- Job: closes over five heat pipes in a processor cooler and presses them onto a copper plate.
- Datum: centre of the underside; x along the pipes, z up.
- Pipes: 6 mm, axes at z 3.5 and y 0, ±8, ±16. They bend upward from x ±21.
- Their upright ends are already formed when this part is lowered. They fill y −20.5 to 29.5, with inner sides at x ±20. The part may shift in y before it seats.
- Copper plate: 39 (x) by 42 (y), top at z 3.5.
- Mounting frame below: M3 screws at x ±24, y ±29.75, reaching 6 mm in.
- Brace above: floor at z 10, tabs 67.6 apart inside, M3 screws at x ±13, z 5.5, reaching 6.5 mm in.
- Load: 43 N down at each frame corner, x ±37.5, y ±37.5.
- The pipes and plate are soldered to it.
- 50,000 a year.

Every feature that touches the pipes runs along x, so one aluminium 6063 extrusion gives them all: a section of 67 x 10 mm, a 42.6 mm channel for the copper plate, and five half-round seats of 6.3 mm. The 0.3 mm of play covers extrusion tolerance, and solder fills it. Above each pipe 3.35 mm of metal remains.

The 59 mm length is then milled with a notch on each side, 52 mm wide and 10 mm deep. The upright pipe ends span 50 mm, so the block passes them when it is held 4.5 mm toward +y. The 39 mm waist clears them by 0.5 mm.

The notches leave two end ribs 7.5 mm wide, which take the frame's screws in through holes. The brace's holes are tapped 8.5 mm deep in the end faces. Nickel plating lets the aluminium take solder.

CAD program (CadQuery, mm):

```python
"""Base block."""

import cadquery as cq

BRACKET_Z = 9.5
BRACKET_T = 2
BLOCK_W, BLOCK_D, BLOCK_H, BLOCK_R = 59, 67, 10, 0.6
WAIST, NOTCH, NOTCH_R = 39, 52, 4.5  # the pipe legs pass through the two notches
BLOCK_Z = BRACKET_Z + BRACKET_T
CONTACT_D = 42
GROOVE_D, CHANNEL_PLAY = 6.3, 0.3  # as extruded; solder fills the grooves
M3 = 3
M3_CORE = 2.5
TAP_DEPTH, DRILL_DEPTH, TAP_MOUTH = 8.5, 10, 4
BRACKET_SCREWS = [(sx * 24, sy * (NOTCH + BLOCK_D) / 4) for sx in (-1, 1) for sy in (-1, 1)]
PIPES = 5
PIPE_Z = 15
BASE_PITCH = 8
BASE_Y = [BASE_PITCH * (i - (PIPES - 1) / 2) for i in range(PIPES)]
TAB_X = 13
TAB_SCREW_DROP = 4.5


def extruded_block():
    """The extrusion along x: a channel for the contact plate, with the upper halves of the pipe seats."""
    channel = cq.Workplane("XY").box(
        BLOCK_W, CONTACT_D + 2 * CHANNEL_PLAY, PIPE_Z - BLOCK_Z, centered=(True, True, False)
    )
    grooves = (
        cq.Workplane("YZ")
        .pushPoints([(y, PIPE_Z - BLOCK_Z) for y in BASE_Y])
        .circle(GROOVE_D / 2)
        .extrude(BLOCK_W / 2, both=True)
    )
    return (
        cq.Workplane("XY")
        .box(BLOCK_W, BLOCK_D, BLOCK_H, centered=(True, True, False))
        .edges("|X")
        .fillet(BLOCK_R)
        .cut(channel)
        .cut(grooves)
    )


notches = (
    cq.Workplane("XY")
    .rarray(WAIST + BLOCK_W, 1, 2, 1)
    .box(BLOCK_W, NOTCH, BLOCK_H, centered=(True, True, False))
    .edges("|Z")
    .fillet(NOTCH_R)
)
block = extruded_block().cut(notches)

underside = cq.Workplane(cq.Plane((0, 0, 0), (1, 0, 0), (0, 0, -1)))
block = (
    block.copyWorkplane(underside)
    .pushPoints(BRACKET_SCREWS)
    .cskHole(M3, TAP_MOUTH, 90, BLOCK_H)
)

for side in (-1, 1):
    face = cq.Workplane(
        cq.Plane((0, side * BLOCK_D / 2, BLOCK_H - TAB_SCREW_DROP), (1, 0, 0), (0, side, 0))
    )
    block = (
        block.copyWorkplane(face)
        .rarray(2 * TAB_X, 1, 2, 1)
        .cskHole(M3, TAP_MOUTH, 90, TAP_DEPTH)
        .copyWorkplane(face)
        .rarray(2 * TAB_X, 1, 2, 1)
        .hole(M3_CORE, DRILL_DEPTH)
    )

result = block
```
